- Job: stiffens a raised service deck lengthwise, at the corner between a post and the beam it carries.
- Post: 100 mm square steel, 2.1 m high, foot bolted down.
- Beam: steel, 80 mm wide, horizontal, its underside level with the post's head. It runs on past the post.
- Load: 2 kN lengthwise at the post's head, either way.
- Room, measured from the corner of post face and beam underside: up to 900 mm along the beam and 800 mm down the post. People pass below.
- Wet, dusty hall; the deck is painted as a whole.
- 120 a year.

A strut at 45 degrees does the job with one straight piece. I let it meet post and beam 650 mm from the corner, inside the room given. Taking moments about the post's head, it carries 2 · 2.1/0.65 · √2 = 9.1 kN, in push or pull.

Square tube 50 x 50 x 3 in S355 has about 540 mm² of steel, so the stress is only 17 MPa. The 50 mm width leaves 15 mm each side on the 80 mm beam and 25 mm on the post, enough for a fillet weld all round.

The centre line is 650 · √2 = 919 mm long. Both ends are sawn at 45 degrees, leaning opposite ways, so one sits flat on the post and the other flat under the beam. The long side is 969 mm, the short side 869 mm. Two saw cuts finish it; there are no holes.

The model, in CadQuery:

```python
"""Knee brace. z runs up its centre line from the post's face, 650 below the corner, to the beam; x points to the corner's side."""

import math
import cadquery as cq

KNEE_BRACE_RUN = 650
UNIT_TUBE = (50, 50, 3)  # hollow section: width, height, wall


def hollow_section(size, length, mitres=(0, 0)):
    """A length of hollow section along z, with its ends mitred about y."""
    w, h, wall = size
    blank = cq.Workplane("XY", origin=(0, 0, -w))
    outside = blank.rect(w, h).extrude(length + 2 * w).edges("|Z").fillet(2 * wall)
    bore = blank.rect(w - 2 * wall, h - 2 * wall).extrude(length + 2 * w).edges("|Z").fillet(wall)
    foot, head = (w * math.tan(math.radians(mitre)) for mitre in mitres)
    side = (
        cq.Workplane("XZ")
        .polyline([(-w, -foot), (w, foot), (w, length + head), (-w, length - head)])
        .close()
        .extrude(h, both=True)
    )
    return outside.cut(bore).intersect(side)


result = hollow_section(UNIT_TUBE, KNEE_BRACE_RUN * math.sqrt(2), (45, -45))
```
